Four of these posts hang a drone's battery and camera tray below its hub, 600 a year. Each fills the 108 mm between two flat 2 mm plates, which have 3.2 mm holes on the post's axis for M3 x 8 screws from above and below. A battery rail on the tray stands with its face 3.5 mm inboard of that axis and must keep its place. Tray load is 5.5 kg, and in a landing at three times the weight each post is pulled with about 40 N; low weight matters.

Forty newtons is next to nothing for a metal post, so the screws set the section. An M3 thread in a bar 7 mm thick leaves 2 mm of metal on each side, and half of 7 mm is just what the rail allows. The other way I make it 11 mm, which steadies the tray fore and aft.

Most of that bar would be dead weight. Eight hexagonal holes, 6.5 mm across flats at a pitch of 10 mm, go right through and leave walls of about 2 mm. Even there the pull is below 2 MPa. Their corners are rounded to 1.2 mm for the cutter. The first hole starts well beyond the end of the tapped hole, so the hexagons don't cut into the threads.

Both ends are tapped 7 mm deep, and the screws use 6 mm. I mill the post from 6061 bar. A flute 0.8 mm deep marks the outer face near the lower end and leaves 1.2 mm of metal beside the thread there.

CAD program (FreeCAD, mm):

```python
"""Hanger."""

import math

import FreeCAD as App
import Part
from FreeCAD import Vector

CORE = {2: 1.6, 2.5: 2.05, 3: 2.5, 6: 5}
RUN_OUT = 1.5  # core hole beyond a blind thread
PLATE = 2
HUB_UNDER = 427
END_TAP = 7
TRAY_UNDER = 317
TRAY_TOP = TRAY_UNDER + PLATE
DROP = HUB_UNDER - TRAY_TOP
HANGER = (7, 11)
HANGER_HOLES, HANGER_FLUTE = [20 + 10 * k for k in range(8)], (6.5, 9.5, 3.4, 0.8)
HANGER_HEX, HEX_CORNER = 6.5, 1.2  # across flats


def blind_thread(size, depth, position, direction):
    """A tapped hole from position along direction, with its core hole."""
    thread = Part.makeCylinder(size / 2, depth, position, direction)
    core = Part.makeCylinder(CORE[size] / 2, depth + RUN_OUT, position, direction)
    return thread.fuse(core)


def hex_prism():
    """A hexagonal bar along x with rounded corners, one corner up."""
    radius = HANGER_HEX / 2 / math.cos(math.radians(30))
    angles = [math.radians(30 + 60 * k) for k in range(7)]
    points = [Vector(-HANGER[0] / 2, radius * math.cos(a), radius * math.sin(a)) for a in angles]
    prism = Part.Face(Part.makePolygon(points)).extrude(Vector(HANGER[0], 0, 0))
    corners = [e for e in prism.Edges if e.BoundBox.XLength > HANGER[0] / 2]
    return prism.makeFillet(HEX_CORNER, corners)


def slot(x, z, length, width, depth):
    """An upright slot, sunk by depth from the plane at x."""
    r, h = width / 2, (length - width) / 2
    a, b = Vector(x, r, z - h), Vector(x, r, z + h)
    c, d = Vector(x, -r, z + h), Vector(x, -r, z - h)
    wire = Part.Wire([
        Part.LineSegment(a, b).toShape(),
        Part.Arc(b, Vector(x, 0, z + h + r), c).toShape(),
        Part.LineSegment(c, d).toShape(),
        Part.Arc(d, Vector(x, 0, z - h - r), a).toShape(),
    ])
    return Part.Face(wire).extrude(Vector(-depth, 0, 0))


height, length, width, depth = HANGER_FLUTE
part = Part.makeBox(*HANGER, DROP, Vector(-HANGER[0] / 2, -HANGER[1] / 2, 0))
hexagon = hex_prism()
part = part.cut([hexagon.translated(Vector(0, 0, z)) for z in HANGER_HOLES])
part = part.cut(slot(HANGER[0] / 2, height, length, width, depth))
part = part.cut(blind_thread(3, END_TAP, Vector(0, 0, DROP), Vector(0, 0, -1)))
part = part.cut(blind_thread(3, END_TAP, Vector(0, 0, 0), Vector(0, 0, 1)))

result = part.removeSplitter()
Part.show(result)
```
